A servo in a robot's elbow rolls the wrist through a long 7 mm shaft, and this part couples the two. The servo's horn is 20 mm across, with four tapped M3 holes on a 14 mm circle; its central screw has a head 5.7 mm across and 1.65 mm high. Measured from the horn's face, the shaft ends at 2 mm and has a flat 5 mm long, centred at 6 mm and 2.7 mm from the axis. The next fixed piece on the shaft's line begins at 22.5 mm. The coupling turns 0.17 N m in use and 1.6 N m if the servo stalls. The shaft must come out forward for service. Ten couplings are made a year, for indoor use.

The horn and shaft must share an axis, so the hub is turned from 6061 bar and its 7 mm bore reamed in the same chucking. The bore runs right through: the shaft fills most of it, and the horn screw's head lies in the end with 0.35 mm to spare before the shaft.

The outside matches the horn at 20 mm. Four 3.4 mm holes leave 1.8 mm to the bore and 1.3 mm to the rim. At 10 mm long, the hub takes M3 x 14 screws with 4 mm in the horn. Their holes let the hub sit up to 0.2 mm off the horn's axis, so its rim is brought flush with the horn's all round, by a straightedge, before they are tightened.

An M4 set screw, 6 mm from the horn, presses on the shaft's flat. It lies between two of the long holes, with 1.25 mm of metal on each side. At 0.17 N m the flat pushes on the edge of the screw's 2.5 mm tip with about 136 N at a 1.25 mm lever. At stall it is about 1,280 N, which 5.2 mm of thread holds but which may dent the flat. Loosening this one screw frees the shaft.

CAD program (FreeCAD, mm):

```python
"""Roll hub. Stands on the roll servo's horn; the horn screw's head lies in its bore."""

import math
import FreeCAD as App
import Part
from FreeCAD import Vector

CLEAR_M3 = 3.4
HORN_D = 20
HORN_CIRCLE = 14
ROLL_HUB_L = 10
ROLL_HUB_SCREW_Z = 6
SHAFT_D = 7


def horn_holes(count=4, first=90):
    angles = [math.radians(first + k * 360 / count) for k in range(count)]
    return [(HORN_CIRCLE / 2 * math.cos(a), HORN_CIRCLE / 2 * math.sin(a)) for a in angles]


def sleeve(outside, bore, length):
    return Part.makeCylinder(outside / 2, length).cut(
        Part.makeCylinder(bore / 2, length + 2, Vector(0, 0, -1)))


hub = sleeve(HORN_D, SHAFT_D, ROLL_HUB_L)
top_edges = [e for e in hub.Edges if abs(e.CenterOfMass.z - ROLL_HUB_L) < 1e-6]
hub = hub.makeChamfer(0.4, top_edges)

holes = [Part.makeCylinder(CLEAR_M3 / 2, ROLL_HUB_L + 2, Vector(x, y, -1))
         for x, y in horn_holes(first=45)]
holes.append(Part.makeCylinder(4 / 2, HORN_D / 2 + 1, Vector(0, 0, ROLL_HUB_SCREW_Z), Vector(1, 0, 0)))

result = hub.cut(holes)
Part.show(result)
```
